At the foot of a forklift mast, a cross tie joins the two outer rails from behind. Your part connects one end of that tie to its rail.

Datum: the rail's rear face, a flange 50 mm wide whose outer edge is 350 mm from the mast's centre line. The tie is a bar 20 mm thick and 110 mm high. Its front face must stand 33 mm behind the rail, because a moving bar passes through that gap. The tie is cut to fit between your two parts. Moving steel comes out to 290 mm from the centre line, so stay outside that.

The rails try to spread, and pull the tie's end sideways with up to 5 kN. Outdoor use, 300 a year.

The sideways pull acts at the tie's middle, 43 mm behind the rail, so this short arm works in bending: 5 kN × 43 mm = 215 N m at its weld. A plain S355 plate, 20 mm thick and 110 mm high, sees 29 MPa there.

It is 53 mm long, which is the 33 mm gap plus the tie's 20 mm, so the tie butts against its inner face over the full section. Its height equals the tie's. It lies flush with the rail's outer edge, from 330 to 350 mm off the centre line, 40 mm clear of the moving steel.

It is a laser-cut rectangle with no holes, welded to rail and tie and painted with them.

CAD program (CadQuery, mm):

```python
"""Lower cheek. The rail's rear face is at x = 48, and +x points back to the tie. y runs through the thickness from 0, not from the mast's centre line; z is the height above the floor."""

import cadquery as cq

RAIL_DEPTH = 130
OUTER_X = -17
OUTER_REAR = OUTER_X + RAIL_DEPTH / 2
TIE_X, TIE_H, TIE_Z, TIE_CHEEK_T = (81, 101), 110, (270, 1735), 20

result = (
    cq.Workplane("XY", origin=(OUTER_REAR, 0, TIE_Z[0]))
    .box(TIE_X[1] - OUTER_REAR, TIE_CHEEK_T, TIE_H, centered=False)
)
```
